- The dark, shiny pupil of a toy robot's eye, set in a glowing ring. Two bright dots must show through it.
- Datum: the outer edge of the ring's front, z = 0, outward positive, in mm. From there the front rounds up to z = 0.4 and comes down to z = 0.2 at the pocket's mouth.
- Ring pocket: 14.8 diameter, floor at z = −1.1, floor 1.3 thick.
- Two light pipes stand on the floor: 2.8 diameter at (0, 4) and 1.3 diameter at (0, 0.9). Their ends follow a dome that rises to z = 1.9 in the middle and meets z = 0 at 14.6 diameter.
- The floor has two 2.05 through holes at (±4, −2), with 3 free behind it.
- Children pick at the edge; the robot, 330 g, falls 850 mm onto a hard floor.
- 100,000 a year.

A pupil has to look like glass and stay put under fingernails. Dark polycarbonate from a polished cavity gives the gloss and survives the fall.

The lens is 14.6 mm across, 0.1 mm clear of the pocket all round. Its 1.1 mm straight rim sits below the ring's front, where a nail finds no edge and the gate mark is hidden. Above it the dome rises 1.9 mm, flush with the light pipes. Their holes are 3.0 and 1.5 mm, 0.1 mm clear all round.

Two pegs, 1.85 mm at the root, pass through the floor and are heat-staked to heads 3 mm wide and 0.7 mm high. Glue could creep into the light path and haze it. The pegs are moulded straight and about 1.9 mm longer than the floor is thick, which supplies the plastic for the heads. Being off centre, they also fix the angle.

The model, in build123d:

```python
"""Eye lens. Two pegs are heat-staked behind the ring; as moulded, they are straight and longer."""

import math
from build123d import *

PEG_D, STAKE_D, STAKE_H = 1.8, 3, 0.7
LENS_D = 14.6
LENS_RISE = 1.9
EYE_T = 2.4
EYE_DOTS = [(4, 2.8), (0.9, 1.3)]                      # distance from the middle, diameter
LENS_PEGS = [(-4, -2), (4, -2)]
RIB_DRAFT = 0.6


def rod(at, way, d, length, d_end=None):
    """A cylinder or a cone from a point along a direction."""
    plane = Plane(at, z_dir=way)
    return Solid.make_cylinder(d / 2, length, plane) if d_end is None else Solid.make_cone(d / 2, d_end / 2, length, plane)


def boss(at, way, d, length, draft=RIB_DRAFT):
    """A round boss or well, d across at the point, that widens from there by its draft."""
    return rod(at, way, d, length, d + 2 * length * math.tan(math.radians(draft)))


CUT = Mode.SUBTRACT
KEEP = Mode.INTERSECT
LENS_SEAT = -1.1


def lens_dome():
    r = (LENS_D ** 2 / 4 + LENS_RISE ** 2) / (2 * LENS_RISE)
    return Solid.make_sphere(r, Plane((0, 0, LENS_RISE - r), x_dir=(0, 0, -1), z_dir=(1, 0, 0)))


staked = True

with BuildPart() as lens:
    with BuildSketch(Plane.XY.offset(LENS_SEAT)):
        Circle(LENS_D / 2)
        for y, d in EYE_DOTS:
            with Locations((0, y)):
                Circle(d / 2 + 0.1, mode=CUT)
    extrude(amount=4)
    add(lens_dome(), mode=KEEP)
    for x, y in LENS_PEGS:
        add(boss((x, y, LENS_SEAT), (0, 0, -1), PEG_D + 0.05, EYE_T + LENS_SEAT + STAKE_H * (1 if staked else (STAKE_D / PEG_D) ** 2), -RIB_DRAFT))
        if staked:
            add(rod((x, y, -EYE_T), (0, 0, -1), STAKE_D, STAKE_H))

result = lens.part
```
